Two of these carry the lid over a robot vacuum's dust bin, so 120,000 are needed a year. All sizes run from the pivot axis. The lid's underside lies 2.5 mm above it and begins 9.5 mm behind it. A fixed panel covers the pivot at the same height and ends 7.7 mm behind it. The lid must open 102 degrees by hand without touching that panel. In the robot's cover, each hinge has a slot between two cheeks, 12.4 mm wide on one side and 13.6 on the other. It is open below and runs from 17.5 mm ahead of the axis to 71 mm behind it. Under it, the roof of a wheel housing lies 22.2 mm below the axis; from 32 mm behind the axis it arches up over the wheel, and from 59 mm on it lies only 5.5 mm below. Pivot seats 4.9 mm wide, open at the top, end 9.0 and 9.6 mm from the slot's middle. A bridge crosses the slot from 16 to 24 mm behind the axis and from 4 to 8 mm below it; its underside should stop the open lid. Dust gets in.

The pivot is hidden under a fixed panel, so a straight arm would strike the panel's edge. I use a goose neck: a curved arm between radii of 10.2 and 15.7 mm dips below the axis and comes up through the gap ahead of the bridge. As it follows a circle about the pivot, it passes the edge at every angle.

A heel on the arm meets the bridge's underside at 102 degrees. A pad runs back to 70 mm under the lid, tapering to 1.6 mm, and is welded on.

The piece is PC-ABS, tougher than plain ABS when someone forces the open lid. It is 12 mm wide with pins of 4.6 mm, which drop into the open seats. One slot guides it closely, the wider one lets it float, and the same moulding serves both. It lies flat in the mould, one pin in each half. Pockets from both sides leave an I section with a 2.4 mm web.

The model, in build123d:

```python
"""Lid hinge, closed but lying on its side: the origin is the middle of the pivot axis, x runs back under the lid, y up and z along the pins.
DECK and LID_PIVOT are places in the robot, not sizes from the pivot."""

from functools import cache
from math import acos, atan2, cos, degrees, dist, hypot, pi, radians, sin, tan
from build123d import *

DECK = 82
LID_PIVOT = (-68, 79.5)
LID_OPENS = 102
LID_ARM_HALF = 6
LID_PIN = 4.6
LID_STOP = -8
LID_PIN_END = LID_ARM_HALF + 2.8
SIDES = {1: "right", -1: "left"}  # as seen from the front


def outline(*corners):
    """A closed outline through corners (u, v) or (u, v, radius), anticlockwise. Calling it with a distance grows it."""

    def edges(grow=0):
        arcs = []
        for a, b, c in zip((corners[-1], *corners), corners, (*corners[1:], corners[0])):
            into, out = (Vector(q[0] - p[0], q[1] - p[1]).normalized() for p, q in ((a, b), (b, c)))
            turn = atan2(into.cross(out).Z, into.dot(out))
            away = (Vector(into.Y, -into.X) + Vector(out.Y, -out.X)).normalized()
            at = Vector(b[0], b[1]) + away * (grow / cos(turn / 2))
            r = b[2] + grow * (1 if turn > 0 else -1) if len(b) > 2 and b[2] else 0
            leg, sag = r * abs(tan(turn / 2)), r * (1 / cos(turn / 2) - 1) * (1 if turn > 0 else -1)
            arcs.append((at - into * leg, at - away * sag, at + out * leg))
        return linked(arcs)

    return edges


def belt(*circles):
    """The outline that a belt takes round circles (u, v, radius), anticlockwise."""

    def edges(grow=0):
        touch = [atan2(b[1] - a[1], b[0] - a[0]) - acos((a[2] - b[2]) / dist(a[:2], b[:2])) for a, b in zip(circles, (*circles[1:], circles[0]))]
        arcs = []
        for (u, v, r), start, end in zip(circles, (touch[-1], *touch), touch):
            arcs.append([Vector(u + (r + grow) * cos(t), v + (r + grow) * sin(t)) for t in (start, start + (end - start) % (2 * pi) / 2, end)])
        return linked(arcs)

    return edges


def linked(arcs):
    edges = []
    for arc, following in zip(arcs, (*arcs[1:], arcs[0])):
        edges += [e for e in (arc, (arc[2], following[0])) if (e[0] - e[-1]).length > 1e-6]
    return edges


def sketch(shape, grow=0, flip=1):
    runs = [[Vector(p.X, flip * p.Y) for p in run[::flip]] for run in shape(grow)[::flip]]
    wire = Wire([Edge.make_three_point_arc(*run) if len(run) == 3 else Edge.make_line(*run) for run in runs])
    return Face(wire)


ALONG = {"x": (Plane.YZ, 1), "y": (Plane.XZ, -1), "z": (Plane.XY, 1)}


def prism(shape, start, end, draft=0, along="z", grow=0):
    """The outline extruded from start to end; it narrows by the draft in degrees, or widens if that is negative."""
    plane, way = ALONG[along]
    start, end = way * start, way * end
    if draft < 0:
        start, end, draft, grow = end, start, -draft, grow + abs(end - start) * tan(radians(-draft))
    face, reach = sketch(shape, grow, 1 if end > start else -1), (0, 0, abs(end - start))
    solid = Solid.extrude_taper(face, reach, draft) if draft else Solid.extrude(face, reach)
    return solid.moved(plane.location * Location((0, 0, start), (0 if end > start else 180, 0, 0)))


def rod(u, v, d, start, end, draft=0, along="z"):
    """A cylinder, or with draft a cone that has diameter d at its start."""
    plane, way = ALONG[along]
    length, seat = abs(end - start), Plane(plane.from_local_coords((u, v, way * start)), plane.x_dir, plane.z_dir * way * (end - start))
    return Solid.make_cone(d / 2, d / 2 - length * tan(radians(draft)), length, seat) if draft else Solid.make_cylinder(d / 2, length, seat)


def turned(*profile, at=(0, 0), sweep=360, start=0):
    """A profile of corners (r, z) or (r, z, radius) revolved about an upright axis."""
    return Solid.revolve(sketch(outline(*profile)).moved(Plane.XZ.location), sweep, Axis.Z).moved(Location((*at, 0), (0, 0, start)))


def put(*solids):
    add(list(solids))


def cut(*solids):
    add(list(solids), mode=Mode.SUBTRACT)


@cache
def make_lid_hinge():  # a goose neck about its pins, with a heel that meets the cover's bridge
    neck, seat = lambda r, a: (r * cos(radians(a)), r * sin(radians(a))), DECK - LID_PIVOT[1]
    opened = lambda u, v: neck(hypot(u, v), degrees(atan2(v, u)) - LID_OPENS)
    half, inner, outer = LID_ARM_HALF, 10.2, 15.7
    pad = outline((inner - 0.1, -0.5), (outer - 0.3, -3.5), (70, 0.9), (70, seat), (inner - 0.1, seat))
    arm = outline(opened(0, 2), opened(-1.2, -1.6), opened(17, -12.3), opened(19.4, LID_STOP), opened(12.5, LID_STOP), neck(outer - 1, -100), neck(inner + 0.5, -91))
    pockets = [belt((13, -0.3, 1.1), (36, 0.35, 0.55)), *[belt((*neck(13.1, a), 0.8), (*neck(13.1, a + 18), 0.8)) for a in (-99, -67, -35)]]
    with BuildPart() as hinge:
        put(turned((inner + 0.06, -half), (outer - 0.06, -half), (outer, 0), (outer - 0.06, half), (inner + 0.06, half), (inner, 0), sweep=133, start=-135))
        for s in SIDES:
            put(prism(pad, 0, s * half, 0.5), prism(arm, 0, s * half, 0.5), rod(0, 0, LID_PIN, 0, s * LID_PIN_END, 0.5))
            cut(rod(*opened(9, -3), 4, 0, s * half, -1), *[prism(pocket, s * 1.2, s * half, -1) for pocket in pockets])  # cored to an I section
    return hinge.part


result = make_lid_hinge()
```
